Datum: the motor axis; angles count from the first brush. This part carries the brush gear round a 22 mm commutator and insulates it from a steel plate 3 mm behind the face the brushes slide on. From that plate on, the room round it is a 53 mm bore for 0.8 mm, then one of 56 mm.

At 0 and 180 degrees sits a brass guide with 0.5 mm feet and two 2.3 mm holes, 16.5 mm out and 6 mm to each side. Beside each, 18.35 mm out and 12.5 mm across, turns a torsion spring, 5.3 mm inside and 4.1 mm high. Its tail needs a stop, and its leg must be parked until the commutator is in.

The steel plate has M3 threads on a 42 mm circle at 117 and 297 degrees, and 5.6 mm screw heads on a 45 mm circle at 60, 140, 240 and 320. A keyed socket, 11 x 5.4 mm, passes at 90 degrees, 22.5 mm out. Sparks, 105 °C. 50,000 yearly.

It has to insulate, stand sparks and heat, and hold many small things in place, so I mould it in flame-retardant PA6-GF30. The base is a 3 mm ring, 52 mm outside with a 24 mm bore, which clears the commutator by 1 mm all round.

Everything that holds the guides and springs is moulded on. Four 2 mm studs pass through the guides' feet and are hot-staked over them. Each spring turns on a 4.8 mm post with a staked head of 6.4 mm, which traps it without clamping it. The posts have a 2 mm core hole from below, so that they don't sink. One peg stops the spring's tail. A second, near the rim, holds the leg back until the commutator is in.

Notches 6.4 mm wide clear the four screw heads. The socket's cut-out has one bevelled corner, so it goes in one way round. Two 3.4 mm holes take the M3 screws.

The model, in OpenSCAD:

```openscad
// Brush plate. z = 0 is the face that the brushes slide on. Studs and posts are hot-staked over the guides' feet and the springs.

$fn = 96;
eps = 0.01;

DRAFT = 1;
KEEPER_PCD = 45;
KEEPER_ANGLES = [60, 140, 240, 320];
DUCT_R = 22.5;
M3_CLEAR = 3.4;
COMMUTATOR_D = 22;
PLATE_T = 3;
PLATE_D = 52;
PLATE_BORE = 24;
PLATE_SCREW_PCD = 42;
PLATE_SCREW_ANGLES = [117, 297];
BRUSH_ANGLES = [0, 180];
BRUSH_LENGTH = 10;
GUIDE_T = 0.5;
GUIDE_FROM = 12.5;
GUIDE_TO = 20.5;
STUD_D = 2;
STUD_PITCH = 12;
STUD_HEAD_D = 3.4;
STUD_HEAD = 0.8;
SPRING_WIRE = 0.7;
SPRING_COIL_R = 3;
SPRING_TURNS = 4.25;
SPRING_PITCH = 0.8;
SPRING_TAIL = 7.5;
SPRING_FOOT = 0.7;
POST_D = 4.8;
POST_HEIGHT = 4.5;
POST_HEAD_D = 6.4;
PEG_D = 2;
LEG_Z = SPRING_FOOT + SPRING_TURNS * SPRING_PITCH;
POST = [COMMUTATOR_D / 2 + BRUSH_LENGTH + SPRING_WIRE / 2 - SPRING_COIL_R, 12.5];
PARKING_PEG = [23.2, 5.5];  // the spring's leg waits behind it until the commutator is in
SOCKET = [11, 5.4, 13];
SOCKET_KEY = 1.8;

staked = true;

function polar(r, angle) = [r * cos(angle), r * sin(angle)];

// What the draft takes off a side over that depth.
function lean(depth) = depth * tan(DRAFT);

// A round boss or core pin on the z axis, d across at z = start, its top edge rounded; its root reaches eps below start.
module cone(d, start, end, edge = 0) {
    top = d / 2 - lean(end - start);
    centre = [top + edge * tan(DRAFT) - edge / cos(DRAFT), end - edge];
    steps = 12;
    rotate_extrude()
        polygon(concat(
            [[0, start - eps], [d / 2, start - eps], [d / 2, start]],
            edge > 0
                ? [for (i = [0:steps]) centre + polar(edge, DRAFT + (90 - DRAFT) * i / steps)]
                : [[top, end]],
            [[0, end]]
        ));
}

// A notch that opens outward, round at its bottom; depth is how far its bottom lies inside centre.
module notch(centre, angle, width, depth, corner = 3.2) {
    r = min(width / 2 - 0.05, corner);
    translate(centre)
        rotate(angle)
            translate([-depth, -width / 2])
                offset(r = r)
                    offset(delta = -r)
                        square([14, width]);
}

module socket_outline(play = 0, top = SOCKET[1] / 2) {
    half = SOCKET[0] / 2 + play;
    low = -SOCKET[1] / 2 - play;
    polygon([
        [-half, low], [half - SOCKET_KEY, low], [half, low + SOCKET_KEY],
        [half, top], [-half, top]
    ]);
}

module stud(d, height, head_d) {
    if (staked) {
        cone(d, 0, height + eps);
        translate([0, 0, height])
            cylinder(d = head_d, h = STUD_HEAD);
    } else {
        cone(d, 0, height + STUD_HEAD * pow(head_d / d, 2));
    }
}

module plate_outline() {
    difference() {
        circle(d = PLATE_D, $fn = 240);
        circle(d = PLATE_BORE, $fn = 192);
        translate([0, DUCT_R])  // takes the socket one way round
            socket_outline(0.2, PLATE_D / 2 - DUCT_R + 1);
        for (angle = KEEPER_ANGLES)
            notch(polar(KEEPER_PCD / 2, angle), angle, 6.4, 3.2);
        for (a = PLATE_SCREW_ANGLES)
            translate(polar(PLATE_SCREW_PCD / 2, a))
                circle(d = M3_CLEAR);
    }
}

difference() {
    union() {
        translate([0, 0, -PLATE_T])
            linear_extrude(PLATE_T)
                plate_outline();
        for (a = BRUSH_ANGLES)
            rotate(a) {
                // spring post and the peg for the spring's tail
                translate(POST) {
                    stud(POST_D, POST_HEIGHT, POST_HEAD_D);
                    translate([1.2 - SPRING_TAIL, SPRING_COIL_R - (SPRING_WIRE + PEG_D) / 2])
                        cone(PEG_D, 0, 2.5, edge = 0.3);
                }
                translate(PARKING_PEG)
                    cone(PEG_D, 0, LEG_Z + SPRING_WIRE, edge = 0.3);
                for (side = [-1, 1])
                    translate([(GUIDE_FROM + GUIDE_TO) / 2, side * STUD_PITCH / 2])
                        stud(STUD_D, GUIDE_T, STUD_HEAD_D);
            }
    }
    // the spring posts are cored from below
    for (a = BRUSH_ANGLES)
        rotate(a)
            translate(POST)
                cone(2, -PLATE_T, POST_HEIGHT - 0.5);
}
```
